The fixed lid of a servo turntable closes its box, just below a turning disc 122 mm across. Datum: the axis, at the lid's underside.
- Turning disc: underside 5 mm up. If pressed at its edge, it must land on the lid within 3 degrees.
- Four walls, centred 41.5 mm out and 86 mm over the box, each with a middle tab 14 mm wide and 2.7 mm high.
- Left and right strips, 33 to 36 mm out, each with a 10 mm middle tab and two sprung hooks. A hook's inner edge is at ±29.5 mm; its 0.5 mm barb points inwards, 1.25 mm up. They hold the lid down and must be released from above.
- A 24 mm horn turns on the axis. Servos up to 35 mm wide may rise through the lid, reaching 38 mm to the front and 15 mm to the back.
- Sheet in the kit: 2.7 to 3.3 mm. 150 a year.

To catch the turning disc anywhere on its edge, the lid is a disc of the same 122 mm. In 3 mm sheet it leaves a 2 mm gap, so the edge lands after 2/61 rad, or 1.9 degrees. The box's corners, 60.8 mm out, support it almost at the rim.

It is acrylic, laser-cut. A window 38 x 56 mm, from 40 mm in front of the axis to 16 mm behind, passes the horn and the taller servos. It runs into the front wall's slot by 0.25 mm, so the side walls have to stop that wall from moving inwards.

The wall slots are 14.4 x 3.5 mm. The hook slots start at 29.6 mm and keep each hook bent by 0.1 mm. Four 6 mm pockets, milled from above, leave 1 mm ledges in sheet of any thickness. The barbs lie sunk there, clear of the turning disc and open to a push.

The model, in CadQuery:

```python
"""Crown."""

import cadquery as cq

T, SPREAD = 3, 0.3  # cast acrylic, all pieces, bought to this spread; every slot takes sheet from 2.7 to 3.3
PLAY = 0.2  # along a tab that no spring grips, and across a tab of the thickest sheet
SLOT = T + SPREAD + PLAY
BOX = 86
INSIDE = BOX - 2 * T
WALL_MID = (BOX - T) / 2
WALL_TAB = 14  # into the crown
DISC_D = 122
CROWN_WINDOW_L, CROWN_WINDOW_R = 56, 2  # from the front wall: passes the horn and the taller servos
SUPPORT = 66  # between the strips
SADDLE_W = 38
STRIP_TAB = 10
HOOK_ROOT = 3.5
HOOK_BITE = 0.1
HOOK_EDGE = SUPPORT / 2 - HOOK_ROOT
LEDGE, POCKET_D, POCKET_OFF = 1, 6, 1.5  # the barbs lie sunk in pockets, so that the turning disc runs clear
SLOT_MID = (SUPPORT - PLAY + SLOT) / 2  # a strip's slot leaves its room on the outside
POCKETS = [(x * SLOT_MID, y * (HOOK_EDGE + POCKET_OFF)) for x, y in ((1, 1), (-1, 1), (-1, -1), (1, -1))]


def hook_slots():
    """The slots for the left and right strips: one for the tab and two for the hooks of each."""
    length = HOOK_ROOT - HOOK_BITE
    return (
        cq.Workplane("XY")
        .pushPoints([(-SLOT_MID, 0), (SLOT_MID, 0)])
        .rect(SLOT, STRIP_TAB + PLAY)
        .extrude(T)
        .rarray(2 * SLOT_MID, SUPPORT - length, 2, 2)
        .rect(SLOT, length)
        .extrude(T)
    )


window = (
    cq.Workplane("XY")
    .center(0, (CROWN_WINDOW_L - INSIDE) / 2)
    .rect(SADDLE_W, CROWN_WINDOW_L)
    .extrude(T)
    .edges("|Z")
    .fillet(CROWN_WINDOW_R)
)

crown = (
    cq.Workplane("XY")
    .circle(DISC_D / 2)
    .extrude(T)
    .cut(window)
    .polarArray(WALL_MID, 0, 360, 4)
    .rect(SLOT, WALL_TAB + 2 * PLAY)
    .cutBlind(T)
    .cut(hook_slots())
    .faces(">Z")
    .workplane(origin=(0, 0, T))
    .pushPoints(POCKETS)
    .circle(POCKET_D / 2)
    .cutBlind(-(T - LEDGE))
)

result = crown
```
